At the tail of a leg press's ball-screw drive, this part supports the screw and stops the carriage at the end of its travel. Taking the screw's axis and the face toward the carriage as datum, it stands 67 mm below the axis in a seat 90 mm wide and 45.1 mm long, where M8 screws come up from below at 10 and 35 mm behind the face and 33 mm to each side; it holds a 15 x 35 x 11 bearing that must float lengthwise, two buffers with M6 studs 35 mm to each side and 12 mm above the axis, and two steel stops with M8 studs 34 mm to each side and 18 mm below. In the worst case the carriage drives 7 kN rearward into the steel stops; with two drives per machine, 300 are needed a year.

Tipping governs this part: the stops stand 49 mm above the seat, so 7 kN gives 343 N m about the foot's rear edge. A plain 20 mm slab has no room for a second row of screws, so the foot runs back 45 mm and is 24 mm high. The front screws, 35 mm from that edge, then each take 343 x 35 / (2 x (35² + 10²)) = 4.5 kN.

It is milled from 6061-T6 plate. Above the foot, the upright is 20 mm thick. The bearing's seat is bored 14 mm deep for an 11 mm bearing, which leaves room to float as the screw warms. A 30 mm throat runs on through, leaving a shoulder behind the bearing. The foot's M8 threads are 15 mm deep, those for buffers and stops 11 mm.

The model, in CadQuery:

```python
"""End block. The origin is on the screw's axis, in the face toward the carriage; y is up and z points rearward. The drive's peak of 7 kN on the stop posts, 49 over the foot, pulls 4.5 kN in each front screw."""

import cadquery as cq

BASE_W = 90
BASE_SEAT = 2
SCREW_H = 65  # the ball screw's axis over the base
END_X, END_T, END_FOOT, END_BEARING = 627, 20, (45, 24), (15, 35, 11)
END_FEET = (25, 66)
BUFFERS = [(-35, 12), (35, 12)]
STOP_POSTS = [(-34, -18), (34, -18)]
PITCH = {3: 0.5, 4: 0.7, 5: 0.8, 6: 1, 8: 1.25, 10: 1.5}


def grid(a, b):
    """The four corners of an a x b pattern of holes."""
    return [(i * a / 2, j * b / 2) for i in (-1, 1) for j in (-1, 1)]


def holes(body, spots, d, depth=None, on=cq.Workplane("XY")):
    """Holes that go down from a plane; without a depth, right through."""
    return body.copyWorkplane(on).pushPoints(spots).hole(d, depth)


def tapped(body, spots, d, depth, on):
    """Blind threads, drilled three pitches deeper."""
    body = holes(body, spots, d, depth, on)
    return holes(body, spots, round(d - PITCH[d], 1), depth + 3 * PITCH[d], on)


END_FOOT_SCREWS = [(END_X + END_FOOT[0] / 2 + x, y) for x, y in grid(*END_FEET)]
BLOCK_FOOT, BLOCK_THREAD, BUFFER_THREAD = -SCREW_H - BASE_SEAT, 15, 11
END_TOP = 28
END_THROAT = 30
END_BORE_L = 14

front = cq.Workplane(cq.Plane(origin=(0, 0, 0), xDir=(1, 0, 0), normal=(0, 0, -1)))
under = cq.Workplane("XZ", origin=(0, BLOCK_FOOT, 0))
base = cq.Workplane("XY", origin=(0, BLOCK_FOOT, 0))

foot = base.box(BASE_W, END_FOOT[1], END_FOOT[0], centered=(True, False, False))
block = (
    base.box(BASE_W, END_TOP - BLOCK_FOOT, END_T, centered=(True, False, False))
    .edges("|Z and >Y")
    .fillet(8)
    .union(foot)
)
block = holes(block, [(0, 0)], END_THROAT, on=front)
block = holes(block, [(0, 0)], END_BEARING[1], END_BORE_L, front)
# The chamfer at the mouth of the bore
block = block.faces("<Z").edges(cq.selectors.RadiusNthSelector(-1)).chamfer(0.5)
block = tapped(block, [(a, -b) for a, b in BUFFERS], 6, BUFFER_THREAD, front)
block = tapped(block, [(a, -b) for a, b in STOP_POSTS], 8, BUFFER_THREAD, front)
block = tapped(block, [(y, x - END_X) for x, y in END_FOOT_SCREWS], 8, BLOCK_THREAD, under)

result = block
```
